One small frame, 2,000 a year: it clamps a rubber bellows to the front of the mower's deck and seals it there. It is in plain view.

Take the datum at the bellows' centre on the deck's face. That face is flat over 124 mm of width, and from 34 below the datum to 34 above. Four 4 mm holes in it, at (±55.4, ±12), let 3.5 mm thread-forming screws through from inside the deck, each with a bonded sealing washer under its head; they reach about 9 mm past the face.

The bellows has a flange 102.4 × 54.4 mm and 2 mm thick, which lies on the deck. From it a body of 100 × 52 mm runs straight forward for 13 mm before its folds begin. The folds must move freely, and no sharp edge may touch the rubber. The joint has to keep out a hose jet, and sun and rain reach it.

To seal, the flange needs even pressure all round and a defined squeeze. A lip round the window stands 1.6 mm off the deck while the frame's outer edge sits on it, so near the screws the 2 mm flange is squeezed by 0.4 mm, or 20%, however hard they are driven.

Along the top and bottom the frame loses much of that squeeze, as no screw holds it there over 110 mm. The rubber, at about 2.5 MPa and 1 mm wide under the lip, pushes back with 0.2 × 2.5 × 1 = 0.5 N/mm. Under that load a side of this section (about 500 mm⁴, in ASA of 2,200 MPa) would rise by 0.17 mm with its ends held stiffly, and by 0.87 mm with them free. The push falls as the frame rises, so the middle keeps some 0.1 to 0.25 mm, which is too little to trust against a hose jet. The flange is therefore bedded on the deck in a 1 mm bead of butyl sealant all round. Butyl stays soft and sticks to both the deck and the rubber, so it closes the joint where the frame presses least. The bead is laid before the bellows goes on, and a bellows that is changed later needs a fresh one.

The frame is 122 × 64 mm and 12 high, and stays on the deck's flat. That width leaves just enough room beside the window for four screw bosses, which merge with the side walls. Their 2.8 mm pilot holes are 10.4 deep and closed at the front, so no screw shows.

It is moulded in ASA for the sun, as a hollow shell with 2.2 mm side walls. The outside has 3° of draft and a 3 mm radius round the front. The window guides the straight part of the bellows up to 11 mm from the deck, so the folds start clear of it. Two of its edges would lie sharp against the rubber, so the window's front rim has a 1 mm radius, and the lip's inner back edge one of 0.3 mm.

The model, in CadQuery:

```python
"""Bellows frame. z points forward from the deck's nose. The bellows' flange is bedded on the deck in butyl sealant."""

import math
import cadquery as cq

SIDES = (1, -1)  # left, right


def tan(angle):
    return math.tan(math.radians(angle))


def pairs(*spots):
    return [(s * x, y) for x, y in spots for s in SIDES]


FRAME_W = 122
FRAME_H = 64
FRAME_T = 10
FRAME_SCREWS = pairs((55.4, 12), (55.4, -12))


def outline(width, length, radius, inset, z):
    """A sketch of a rectangle with rounded corners at height z, moved inward by inset."""
    sketch = cq.Sketch().rect(width - 2 * inset, length - 2 * inset)
    if radius:
        sketch = sketch.vertices().fillet(radius - inset).reset()
    return sketch.moved(cq.Location(cq.Vector(0, 0, z)))


def drafted(width, length, radius, z0, z1, draft, inset=0.0, at=None):
    """A drafted body, which narrows upward if draft is positive; inset holds at the height at."""
    base = z0 if at is None else at
    sketches = [outline(width, length, radius, inset + (z - base) * tan(draft), z) for z in (z0, z1)]
    return cq.Workplane("XY").placeSketch(*sketches).loft(ruled=True)


def pilot(mouth, end, d):
    """A cored hole for a thread-forming screw, d across at its mouth."""
    depth = end - mouth
    return cq.Solid.makeCone(d / 2, d / 2 - depth * tan(0.55), depth, cq.Vector(0, 0, mouth))


window = (FRAME_W - 22, FRAME_H - 12, 5)
screws = cq.Workplane("XY").pushPoints(FRAME_SCREWS)

frame = (
    drafted(FRAME_W, FRAME_H, 6, 0, FRAME_T + 2, 3)
    .faces(">Z")
    .edges()
    .fillet(3)
    .cut(drafted(FRAME_W, FRAME_H, 6, -1, FRAME_T, 3, 2.2, 0))
    .union(screws.eachpoint(drafted(8, 6.4, 0, 0, FRAME_T + 0.5, -0.6).val()))
    .union(drafted(*window, 1.6, FRAME_T + 1, -1, -1.8))
    .cut(drafted(*window, 0, FRAME_T + 3, 1, 0, FRAME_T + 2))
)

# No sharp edge touches the rubber: the window's front rim and the lip's inner back edge are rounded
x, y = window[0] / 2 + 0.5, window[1] / 2 + 0.5
for z, radius in ((FRAME_T + 2, 1), (1.6, 0.3)):
    rim = cq.selectors.BoxSelector((-x, -y, z - 0.1), (x, y, z + 0.1), boundingbox=True)
    frame = frame.edges(rim).fillet(radius)

frame = frame.cut(screws.eachpoint(pilot(0, FRAME_T + 0.4, 2.8)))

result = frame
```
